Mock solar panels rest on four posts on a test rover and are lifted on and off between runs. Each post is a 20 mm square profile, with an M5 stud that is screwed 15 mm deep into its end and stands 80 mm out of its top. Design the seat that goes on the stud.

The panel's weight comes down on it, 50 N at each post, and its painted underside must not be scratched. At least 25 mm of stud has to stay free above the seat for the panel and its nut. The seat must sit down on the post's end and must not unscrew itself when the rover shakes or when someone undoes the panel's nut. It should come off again with hand tools.

It lives outdoors, in sun and dust. Eight a year.

A painted panel wants a plastic seat, and eight a year don't pay for a mould, so I turn it from acetal rod. Sunlight chalks acetal in time; a worn cap is simply replaced. The top is a 38 mm disc with a 2 mm chamfer, which spreads 50 N and has no sharp rim.

The cap is 52 mm high and leaves 28 mm of the stud free. Only the lowest 16 mm of the bore are tapped M5; above that it opens to 5.5 mm, which saves tapping the whole height.

To stop it from turning, an M4 set screw comes in from the side, 20 mm up. That is above the thread, so it presses on the stud in the plain bore and doesn't spoil the cap's own thread. It locks the cap to the stud only: if the stud were just screwed in, a tight panel nut could turn both out of the post together. So the stud is degreased and set in the post with strong thread lock, and left to cure for a day before the cap goes on. Its 15 mm of thread have about 235 mm² at a radius of 2.5 mm, so even 5 N/mm², about half of what such a lock holds on steel, take 2.9 N m. The panel's nut is tightened to 2 N m and comes loose at less. With the set screw slackened, the cap still unscrews by spanner, and the stud stays in the post. The neck is milled to a 27 mm square below the head. It gives the set screw a flat face, lets a spanner hold the cap, and covers the 20 mm post all round.

The model, in CadQuery:

```python
"""Post cap. A round head on a square neck; a set screw locks it on its stud, which is first set in the post with strong thread lock."""

import cadquery as cq

POST_CAP_H = 52
POST_NECK, POST_NECK_H, POST_SET_Z = 27, 32, 20

neck = (
    cq.Workplane("XY")
    .rect(POST_NECK, POST_NECK)
    .extrude(POST_NECK_H)
    .edges("|Z")
    .fillet(6)
)

head = (
    cq.Workplane("XY", origin=(0, 0, POST_NECK_H))
    .circle(19)
    .extrude(POST_CAP_H - POST_NECK_H)
    .faces("<Z or >Z")
    .edges()
    .chamfer(2)
)

set_screw = (
    cq.Workplane("YZ", origin=(0, 0, POST_SET_Z))
    .circle(4 / 2)
    .extrude(POST_NECK / 2)
)

cap = (
    neck.union(head)
    .faces(">Z")
    .workplane(origin=(0, 0, 0))
    .cboreHole(2 * 2.5, 2 * 2.75, POST_CAP_H - 16)
    .cut(set_screw)
)

result = cap
```
